- Housing of a small synchronous gear motor; it also closes the magnetic path round the stator.
- Heights are from its base, angles from the right-hand ear of the cover.
- Stator: 47.98 mm across, underside at 2.8 mm. Its terminal lugs, 12.4 mm wide and 11.2 to 15.6 mm up, stand out through the wall at 78°; their posts reach 28.8 mm radius.
- Wave washer, 25.3 × 35 mm, under the stator: 1.3 mm high when pressed, pushing with 53 N. It must stay centred.
- Rotor spindle: 2.00 mm, on the axis, held by this part alone at its foot. Its 4 mm collar rests at 2.8 mm.
- Cover: 50 mm disc, 1.21 mm thick, underside at 38.79 mm, to be held down for good. Its edge has notches 5.4 mm wide, reaching in to 23.1 mm radius, at 46, 126, 234, 270 and 314°.
- Lead outlet: 16.8 mm wide, slides in from above at 78°, lower edge at 5.0 mm.
- Damp air. 50,000 a year.

The can must carry flux as well as parts, so it is low-carbon steel, DC01, 0.91 mm thick, deep-drawn and zinc-plated against the damp.

The floor rises in two shallow steps. The middle, at 2.8 mm, carries the spindle's collar, and its foot centres the wave washer. The ledge round it, at 1.5 mm, is the washer's flat seat and leaves the 1.3 mm asked for. Outside corners have 2.8 mm radii, which helps to keep the sheet from tearing there. The cup with its tabs takes a blank of about 103 mm, 2.1 times its mean width of 49 mm. DC01 bears about 1.8 to 2 in one draw, so the can is drawn in two.

The spindle presses into a 1.98 mm hole. Its grip is only one sheet thickness long, so the cover has to steady the other end.

The cover lies on the rim, and five tabs, each 10° wide, fold over it through the notches. They reach 2.8 mm in from the wall and need no screws. The outlet's gap is cut after drawing, from the rim down to 4.9 mm, so that the outlet slides in and the cover shuts it in.

The part in OpenSCAD (millimetres):

```openscad
// Can. A drawn cup whose tabs pinch the cover on its rim, metal to metal.

$fn = 96;
ROUND_FN = 180;  // for the can's large radii
ARC_STEP = 6;  // degrees per facet of a bend
eps = 0.01;

CAN_R = 25;
CAN_H = 40;
SHEET = 0.91;
PLATE = 1.21;
CAN_IN = CAN_R - SHEET;
COVER_Z = CAN_H - PLATE;  // the cover lies on the can's rim
CORNER = 2.8;
FLOOR_Z = 2.8;  // the floor's raised middle carries the spindle and centres the wave washer
FLOOR_R = 9.5;
FLOOR_FOOT = 12.3;
LEDGE_Z = 1.5;  // the wave washer's flat seat round it
LEDGE_R = 18.4;
LEDGE_FOOT = 19.7;
TAB_ANGLES = [46, 126, 234, 270, 314];
TAB_ARC = 10;
TAB_REACH = 2.8;
TAB_BEND = 1;
GAP_W = 17;  // the outlet's gap in the wall, from the rim to below the terminals
GAP_DROP = 8.5;
GAP_R = 0.3;
LEAD_TURN = -12;
GAP_X = [
    for (p = [[-GAP_W / 2, CAN_IN], [GAP_W / 2, CAN_R]])
        p[0] * cos(LEAD_TURN) - sqrt(p[1] * p[1] - p[0] * p[0]) * sin(LEAD_TURN)
];  // its edges; it is punched along y
GEAR_PLATE_Z = 24;
STACK_H = (GEAR_PLATE_Z - FLOOR_Z) / 2;
MID_Z = FLOOR_Z + STACK_H;
PIN_SEAT = 1.98;


function unit(v) = v / norm(v);

// The arc of radius r that rounds corner p between its neighbours a and b.
function bend(a, p, b, r) =
    let (
        u = unit(a - p),
        v = unit(b - p),
        half = acos(u * v) / 2,
        centre = p + unit(u + v) * r / sin(half),
        from = p + u * r / tan(half) - centre,
        start = atan2(from[1], from[0]),
        turn = (180 - 2 * half) * (cross(u, v) < 0 ? 1 : -1),
        steps = ceil(abs(turn) / ARC_STEP)
    )
    [for (i = [0 : steps]) centre + r * [cos(start + turn * i / steps), sin(start + turn * i / steps)]];

// A polygon of [x, y, corner radius] points.
module rounded_polygon(points) {
    n = len(points);
    xy = [for (p = points) [p[0], p[1]]];
    polygon([
        for (i = [0 : n - 1])
            each points[i][2] > 0
                ? bend(xy[(i + n - 1) % n], xy[i], xy[(i + 1) % n], points[i][2])
                : [xy[i]]
    ]);
}

module cup(height) {
    slope = SHEET * tan(12.5);
    inner = CORNER - SHEET;
    floor = [
        [FLOOR_R, FLOOR_Z, CORNER],
        [FLOOR_FOOT, LEDGE_Z, inner],
        [LEDGE_R, LEDGE_Z, CORNER],
        [LEDGE_FOOT, SHEET, inner]
    ];
    under = [
        for (i = [0 : 3])
            [floor[i][0] - slope, floor[i][1] - SHEET, i % 2 == 0 ? inner : CORNER]
    ];
    rotate_extrude($fn = ROUND_FN)
        rounded_polygon([
            [0, FLOOR_Z - SHEET, 0],
            each under,
            [CAN_R, 0, CORNER],
            [CAN_R, height, 0],
            [CAN_IN, height, 0],
            [CAN_IN, SHEET, inner],
            each [for (i = [3 : -1 : 0]) floor[i]],
            [0, FLOOR_Z, 0]
        ]);
}

// The outlet's gap and the spindle's seat.
module can_openings() {
    translate([(GAP_X[0] + GAP_X[1]) / 2, 2 * CAN_R, MID_Z - GAP_DROP + CAN_H / 2])
        rotate([90, 0, 0])
            linear_extrude(2 * CAN_R)
                offset(r = GAP_R)
                    offset(delta = -GAP_R)
                        square([GAP_X[1] - GAP_X[0], CAN_H], center = true);
    cylinder(d = PIN_SEAT, h = FLOOR_Z + 1);
}

module tab() {
    rotate_extrude(angle = TAB_ARC, $fn = ROUND_FN)
        rounded_polygon([
            [CAN_IN, COVER_Z - eps, 0],
            [CAN_R, COVER_Z - eps, 0],
            [CAN_R, CAN_H + SHEET, TAB_BEND + SHEET],
            [CAN_IN - TAB_REACH, CAN_H + SHEET, 0],
            [CAN_IN - TAB_REACH, CAN_H, 0],
            [CAN_IN, CAN_H, TAB_BEND]
        ]);
}

difference() {
    union() {
        cup(COVER_Z);
        for (angle = TAB_ANGLES)
            rotate([0, 0, angle - TAB_ARC / 2])
                tab();
    }
    can_openings();
}
```
